We need the piece that joins a motor's laminated core to its fixed shaft and carries the core's heat into that shaft. Heights are from the core's middle.

- Shaft: 18 mm, from -6 to 5, with a collar at 5, a circlip at -6 and a round-ended key, 5 mm wide and 10 mm long, reaching 11 mm from the axis.
- Core: bore 52 mm, -11 to 11, pushed on from the minus side. Its inward tab is 3.9 wide and 1.2 deep, in line with the key.
- Coil end plates: bore 56 mm, beyond the core at both ends.
- Circuit board: underside at 18.4, two M2.5 screws at radius 24.4, 30 degrees either side of the key.
- A turning boss, 38 mm across, comes up to -6 from the minus side.

Torque is 8 N m and heat 35 W, with windings up to 130 °C. Quantity: 10,000 a year.

Heat and shape both point to die-cast A380: it conducts well, and hub, web, rim and board posts come out of one die. The bore, rim and core stop are turned afterwards.

The web is 3 mm thick, from -3 to 0. Between radii of 15 and 23 it drops about 8 K at 35 W, before its six 5 mm windows are counted. Placed there, it also leaves 3 mm to the turning boss.

The rim is 52.06 mm across for a press fit in the core, and runs 1.5 mm past the pack with a tapered lead-in. At the other end a flange 55 mm across stops the core and still passes inside the end plate. A slot 4 mm wide takes the core's tab.

The key bears on about 10 mm² of hub. At 8 N m that is 89 MPa, which the casting stands. The two posts grow from the web and merge into the rim, which stiffens them.

The model, in CadQuery:

```python
"""Carrier."""

from math import cos, radians, sin
import cadquery as cq

LEAD_IN = 0.5
HUB_FROM = -6
HUB_TO = 5
SEAT_R = 9
KEY_W = 5
HUB_KEYWAY_R = 11.3
KEYWAY_CORNER = 0.25
SHEETS = 44
SHEET_T = 0.5
STACK_HALF = SHEETS * SHEET_T / 2
CORE_BORE_R = 26
TAB_W, TAB_H = 3.9, 1.2
HUB_R, WEB_FROM, WEB_TO, RIM_BORE_R, CORE_PRESS = 15, -3, 0, 23, 0.03
RIM_END_Z, RIM_LEAD_IN = -STACK_HALF - 1.5, 1  # the rim runs on past the pack, and leads it on
STOP_R, STOP_Z, RIM_SLOT_W, RIM_SLOT_AT = 27.5, 14, TAB_W + 0.1, CORE_BORE_R - TAB_H - 0.1
WINDOWS, WINDOW_D, WINDOW_AT = 6, 5, 18.9
POST_AT = 24.4
POST_ANGLE = 30
POST_D = 5.6
POST_SCREW_D = 2.5
POST_TAP_DEPTH, POST_DRILL_D, POST_DRILL_DEPTH = 5.5, 2.05, 7
HALL_Z = 18.4


def polar(r, angle):
    return r * cos(radians(angle)), r * sin(radians(angle))


def outline(points):
    """A closed outline through (u, v) or (u, v, corner radius); on the XZ plane u is the radius."""
    corners = [p[:2] for p in points]
    sketch = cq.Sketch().polygon([*corners, corners[0]])
    for u, v, radius in (p for p in points if len(p) > 2):
        sketch = sketch.vertices(cq.selectors.NearestToPointSelector((u, v, 0))).fillet(radius).reset()
    return cq.Workplane("XZ").placeSketch(sketch)


POSTS = [polar(POST_AT, side * POST_ANGLE) for side in (1, -1)]
RIM_R = CORE_BORE_R + CORE_PRESS
CARRIER_POCKET = [(HUB_R - 0.3, HUB_FROM), (HUB_R, WEB_FROM, 1), (RIM_BORE_R - 0.2, WEB_FROM, 1), (RIM_BORE_R + 0.3, RIM_END_Z)]
CARRIER_TOP = [(STOP_R - 0.2, STOP_Z), (RIM_BORE_R + 0.4, STOP_Z), (RIM_BORE_R - 0.3, WEB_TO, 1), (HUB_R, WEB_TO, 1), (HUB_R - 0.3, HUB_TO)]


def carrier_body(section):
    """Hub, web and rim with posts and windows, from the section as turned."""
    # Posts for the Hall board, trimmed to the rim below the flange
    post = cq.Solid.makeCone(POST_D / 2 + 0.5, POST_D / 2 - 0.2, HALL_Z - WEB_TO + 1)
    around_rim = outline(
        [(RIM_R - 1, WEB_FROM), (STOP_R + 2, WEB_FROM), (STOP_R + 2, STACK_HALF + 2), (RIM_R - 1, STACK_HALF + 2)]
    ).revolve(360, (0, 0, 0), (0, 1, 0))
    posts = (
        cq.Workplane("XY", origin=(0, 0, WEB_TO - 1))
        .pushPoints(POSTS)
        .eachpoint(lambda loc: post.moved(loc), True)
        .combine()
        .cut(around_rim)
    )
    window = cq.Solid.makeCone(WINDOW_D / 2 - 0.3, WINDOW_D / 2, WEB_TO - WEB_FROM)
    windows = (
        cq.Workplane("XY", origin=(0, 0, WEB_FROM))
        .polarArray(WINDOW_AT, 0, 360, WINDOWS)
        .eachpoint(lambda loc: window.moved(loc), True)
    )
    return outline(section).revolve(360, (0, 0, 0), (0, 1, 0)).union(posts).cut(windows)


def make_carrier():
    carrier = carrier_body([(SEAT_R, HUB_FROM), *CARRIER_POCKET, (RIM_R - 0.3, RIM_END_Z), (RIM_R, RIM_END_Z + RIM_LEAD_IN), (RIM_R, STACK_HALF),
                            (STOP_R, STACK_HALF), *CARRIER_TOP, (SEAT_R + LEAD_IN, HUB_TO), (SEAT_R, HUB_TO - LEAD_IN)])
    carrier = (
        carrier.copyWorkplane(cq.Workplane("XY", origin=(0, 0, HALL_Z)))
        .pushPoints(POSTS)
        .hole(POST_SCREW_D, POST_TAP_DEPTH)
        .pushPoints(POSTS)
        .hole(POST_DRILL_D, POST_DRILL_DEPTH)
    )
    # Keyway in the hub, and the slot that takes the laminations' tabs
    keyway = (
        cq.Workplane("XY")
        .box(HUB_KEYWAY_R, KEY_W, 2 * STOP_Z, centered=(False, True, True))
        .edges("|Z")
        .fillet(KEYWAY_CORNER)
    )
    slot = cq.Workplane("XY", origin=(RIM_SLOT_AT, 0, 0)).box(4, RIM_SLOT_W, 2 * STOP_Z, centered=(False, True, True))
    return carrier.cut(keyway).cut(slot)


result = make_carrier()
```
